The nose of a racing quadcopter takes the first hit. Design the housing that holds its camera there and survives.

Datum: frame centre in plan, x forward; z = 0 on the plate under the pod.

- Two knurled standoffs, 6.0 mm across, stand at (27.5, ±14). The pod slides down over them and must come off by hand. Each stands on a 6 mm seat, 1 mm high.
- The top plate's underside is at z = 25. Its nose reaches x = 34.6 at y = ±12.4 and drops back to x = 31 between y = ±9. With the cover on it, it ends at z = 29.5, and the pod should finish flush.
- The camera is 14 mm wide, with an M2 screw each side and a barrel up to 12 mm. Its tilt is set by hand, at least from 40 to 45 degrees up. The lead leaves rearward.
- Propeller discs of 63.5 mm radius turn about (73.5, ±73.5).

Build rate is 1,500 a year. The shop's printers take rigid plastics only.

A rigid housing would crack, so the pod is TPU, which folds and springs back. Since the shop cannot print it, it is moulded, with one slide from behind for the room inside and one from each side.

Two sleeves fill the 25 mm between the plates, so the pod needs no screws of its own. Their 5.9 mm bores stretch over the 6.0 mm knurls, and a lead-in from 6.3 mm starts them.

Pads inside the cheeks stand 14.1 mm apart. The M2 screws sit in recesses with about 2.5 mm of TPU under the head and squeeze the cheeks onto the camera, so friction holds the tilt.

The lens window is 13 mm wide and 15.1 mm long. It lets a 12 mm barrel swing from about 38 to 50 degrees. The hood has 1.5 mm walls, and its cheeks taper forward, 5 mm clear of the propeller discs. Round the pivots the cheeks are about 6 mm thick and may sink slightly.

The part in FreeCAD (millimetres):

```python
"""Camera pod."""

import FreeCAD as App
import Part
from FreeCAD import Vector
from math import atan2, degrees, radians, sin, sqrt, tan

POST_X, POST_Y = 27.5, 14
M2_CLEAR = 2.2
PLATE = 2
LOBE = 2
DECK = 3
POST_LENGTH = 24
POST_D = 6
TOP_WAIST = (10.5, 13, 10)
TOP_NOSE = [(31, 9, 1.5), (34.6, 12.4, 1), (32.3, 17.5, 2.5), (26.8, 19.1, 4)]  # the cover and the pod follow it
TOP_TAIL = [(-28, 18.9, 3), (-34.9, 13.6, 1.3), (-30.4, 10.4, 4), (-30.2, 6.2, 1.2), (-28.2, 4.9, 1.5)]
DRAFT = 1  # on the room's side walls, along the rear slide's pull; bores and pads that grip have none
SEAM = 0.1  # round the pod's hood; also the camera's play between the pads
STRETCH = 0.2  # the sleeve bores are half this much under what they grip
SLEEVE_BORE = POST_D - STRETCH / 2  # the pod grips four knurls at once, and still comes off by hand
COLLAR_LEAD_IN = POST_D + 0.3
FIN_BASE = 2.5
POD_ROOM = DECK - LOBE + POST_LENGTH  # the sleeves fill it, so that the plates shut the pod in
POD_HEIGHT = POD_ROOM + PLATE + FIN_BASE  # flush with the cover
POD_BACK, POD_NOSE, POD_WALL, POD_EDGE = 31, 51.3, 1.5, 0.4
BROW_X, BROW_Y, BROW_R = 38.3, 9.6, 5
CHEEK_BACK, CHEEK_FRONT, CHEEK_TOP = (34, 13.8), (47.3, 10.2), 28.8
NOSE_HALF, NOSE_TOP, NOSE_BOTTOM = 5.8, 17.8, 13.9
CHIN_X, JAW_X = 42.9, 39.4
SLEEVE = [(23.6, 11.9, 1), (25.3, 10.2, 1), (32.5, 10), CHEEK_BACK, (29.6, 17.9, 1), (25.3, 17.9, 1), (23.6, 16.2, 1)]
SLEEVE_CUT_Y, SLEEVE_CUT_LOW, SLEEVE_CUT_HIGH, SLEEVE_CUT_R = 14.6, 8.6, 15.9, 2
LENS_FROM, LENS_TO, LENS_HALF, LENS_CORNER, LENS_BEVEL = 1.8, 16.9, 6.5, 4, 35  # the window, down the slope from the brow
CAMERA_WIDTH = 14  # nano camera, clamped by two M2 pivot screws at about 40 to 50 degrees up
PIVOT_X, PIVOT_Z, PIVOT_RECESS_D, PIVOT_RECESS_Y = 36.6, 14.7, 4.4, 9.5
PAD_STEP = 0.8  # the pads stand only so proud that the cheeks strip off the core
CAMERA_PAD = [(POD_BACK, 6.7), (POD_NOSE, 20.9), (POD_NOSE, POD_HEIGHT), (POD_BACK, POD_HEIGHT)]  # inside each cheek

XY = App.Placement()
XZ = App.Placement(Vector(0, 0, 0), App.Rotation(Vector(1, 0, 0), 90))
YZ = App.Placement(Vector(0, 0, 0), App.Rotation(Vector(1, 1, 1), 120))


def outline(corners, plane=XY):
    """A face bounded by straight lines, each corner rounded to its own radius."""
    points = [Vector(c[0], c[1], 0) for c in corners]
    bends = []
    for i, corner in enumerate(points):
        r = corners[i][2] if len(corners[i]) > 2 else 0
        if not r:
            bends.append([corner])
            continue
        before = (points[i - 1] - corner).normalize()
        after = (points[(i + 1) % len(points)] - corner).normalize()
        half = before.getAngle(after) / 2
        middle = (before + after).normalize()
        reach = r / tan(half)
        bends.append([corner + before * reach, corner + middle * (r / sin(half) - r), corner + after * reach])
    edges = []
    for i, bend in enumerate(bends):
        edges.append(Part.LineSegment(bends[i - 1][-1], bend[0]).toShape())
        if len(bend) == 3:
            edges.append(Part.Arc(*bend).toShape())
    return Part.Face(Part.Wire(edges)).transformed(plane.toMatrix())


def flipped(corners, sx, sy):
    """The corners mirrored into another quarter, still in the same sense."""
    return [(sx * x, sy * y, *r) for x, y, *r in corners][::sx * sy]


def both_sides(left):
    return [*left, *flipped([c for c in left if c[1]], 1, -1)]


def both_ends(front):
    return [*front, *flipped(front, -1, 1)]


def top_outline():
    return outline(both_sides([*TOP_NOSE, *both_ends([TOP_WAIST]), *TOP_TAIL]))


def facet(a, b, c):
    """Origin and normal of the plane through three corners, which run anticlockwise as seen from outside."""
    a, b, c = Vector(*a), Vector(*b), Vector(*c)
    return a, (b - a).cross(c - a).normalize()


def trimmed(shape, origin, normal):
    """The shape without what lies beyond a plane, on the side of its normal."""
    beyond = Part.makeBox(200, 200, 200, Vector(-100, -100, 0))
    place = App.Placement(origin, App.Rotation(Vector(0, 0, 1), normal))
    return shape.cut(beyond.transformed(place.toMatrix()))


def hood(wall=0):
    """The left half of the pod's faceted body; with a wall, the room inside it, which is open at the back."""
    (x0, y0), (x1, y1) = CHEEK_BACK, CHEEK_FRONT
    brow, jaw = (BROW_X, BROW_Y, POD_HEIGHT), (JAW_X, y0 + (y1 - y0) * (JAW_X - x0) / (x1 - x0), 0)
    upper, lower, nose = (x1, y1, NOSE_TOP), (x1, y1, NOSE_BOTTOM), (POD_NOSE, NOSE_HALF, NOSE_BOTTOM)
    facets = [facet((x0, y0, CHEEK_TOP), upper, lower), facet((x0, y0, CHEEK_TOP), brow, upper), facet(lower, upper, nose), facet(jaw, lower, nose)]
    profile = outline([(POST_X - POST_D, 0), (CHIN_X, 0), (POD_NOSE, NOSE_BOTTOM), (POD_NOSE, NOSE_TOP), (BROW_X, POD_HEIGHT, BROW_R), (POST_X - POST_D, POD_HEIGHT)])
    if wall:
        profile = profile.makeOffset2D(-wall)
    body = profile.transformed(XZ.toMatrix()).extrude(Vector(0, 2 * POST_Y, 0))
    for origin, normal in facets:
        body = trimmed(body, origin - normal * wall, normal)
    body = trimmed(body, Vector(POD_BACK, 0, 0), Vector(-1, 0, 0))
    if wall:  # a flat pad on each cheek bears on the camera
        body = trimmed(body, Vector(POD_BACK, CAMERA_WIDTH / 2 + PAD_STEP, 0), Vector(tan(radians(DRAFT)), 1, 0))
        pad = outline(CAMERA_PAD, XZ).extrude(Vector(0, POST_Y, 0))
        body = body.cut(pad.translated(Vector(0, (CAMERA_WIDTH + SEAM) / 2, 0)))
    return body.removeSplitter()


def sleeve_bore():
    """What a standoff's place takes out of the pod, with a lead-in from below."""
    r, lead_in = SLEEVE_BORE / 2, COLLAR_LEAD_IN / 2
    profile = Part.makePolygon([Vector(0, 0, 0), Vector(lead_in, 0, 0), Vector(r, 0, DECK - LOBE),
                                Vector(r, 0, POD_ROOM), Vector(0, 0, POD_ROOM), Vector(0, 0, 0)])
    return Part.Face(profile).revolve(Vector(0, 0, 0), Vector(0, 0, 1), 360)


def window(z, grow=0):
    """The window's rim at a height over the slope, widened all round."""
    half, corner = LENS_HALF + grow, LENS_CORNER + grow
    back, front, side = LENS_FROM + LENS_HALF, LENS_TO - LENS_CORNER, LENS_HALF - LENS_CORNER
    d = corner * sqrt(0.5)
    return Part.Wire([
        Part.Arc(Vector(back, half, z), Vector(back - half, 0, z), Vector(back, -half, z)).toShape(),
        Part.LineSegment(Vector(back, -half, z), Vector(front, -half, z)).toShape(),
        Part.Arc(Vector(front, -half, z), Vector(front + d, -side - d, z), Vector(front + corner, -side, z)).toShape(),
        Part.LineSegment(Vector(front + corner, -side, z), Vector(front + corner, side, z)).toShape(),
        Part.Arc(Vector(front + corner, side, z), Vector(front + d, side + d, z), Vector(front, half, z)).toShape(),
        Part.LineSegment(Vector(front, half, z), Vector(back, half, z)).toShape(),
    ])


run, fall = POD_NOSE - BROW_X, POD_HEIGHT - NOSE_TOP
slope = App.Placement(Vector(BROW_X, 0, POD_HEIGHT), App.Rotation(Vector(0, 1, 0), degrees(atan2(fall, run))))
cheek = Vector(*CHEEK_FRONT, 0) - Vector(*CHEEK_BACK, 0)
pivot = Vector(PIVOT_X, CHEEK_BACK[1] + cheek.y * (PIVOT_X - CHEEK_BACK[0]) / cheek.x, PIVOT_Z)

pod = hood()
pod = pod.cut(Part.makeCylinder(PIVOT_RECESS_D / 2, POST_Y, Vector(PIVOT_X, PIVOT_RECESS_Y, PIVOT_Z), Vector(0, 1, 0)))
rim = [e for e in pod.Edges if isinstance(e.Curve, Part.Ellipse) and e.CenterOfMass.distanceToPoint(pivot) < PIVOT_RECESS_D / 2]
pod = pod.makeChamfer(POD_EDGE, rim)
pod = pod.cut(Part.makeCylinder(M2_CLEAR / 2, 2 * POST_Y, Vector(PIVOT_X, 0, PIVOT_Z), Vector(0, 1, 0)))
pod = pod.cut(hood(POD_WALL))
pod = pod.fuse(outline(SLEEVE).extrude(Vector(0, 0, POD_ROOM))).removeSplitter()
side = [(SLEEVE_CUT_Y, SLEEVE_CUT_HIGH, SLEEVE_CUT_R), (SLEEVE_CUT_Y, SLEEVE_CUT_LOW, SLEEVE_CUT_R),
        (SLEEVE_CUT_Y + POST_D, SLEEVE_CUT_LOW - POST_D), (SLEEVE_CUT_Y + POST_D, SLEEVE_CUT_HIGH + POST_D)]
pod = pod.cut(outline(side, YZ).extrude(Vector(POD_NOSE, 0, 0)))
# the hood nests in the top plate's nose
nest = top_outline().makeOffset2D(SEAM).extrude(Vector(0, 0, POD_HEIGHT))
pod = pod.cut(nest.translated(Vector(0, 0, POD_ROOM)))
pod = pod.cut(sleeve_bore().translated(Vector(POST_X, POST_Y, 0)))
pod = pod.fuse(pod.mirror(Vector(0, 0, 0), Vector(0, 1, 0))).removeSplitter()

opening = Part.Face(window(-2 * POD_WALL)).extrude(Vector(0, 0, 4 * POD_WALL))
pod = pod.cut(opening.transformed(slope.toMatrix()))
# bevelled rim
bevel = Part.makeLoft([window(-POD_EDGE), window(POD_EDGE, 2 * POD_EDGE * tan(radians(LENS_BEVEL)))], True, True)
pod = pod.cut(bevel.transformed(slope.toMatrix()))

result = pod.removeSplitter()
Part.show(result)
```
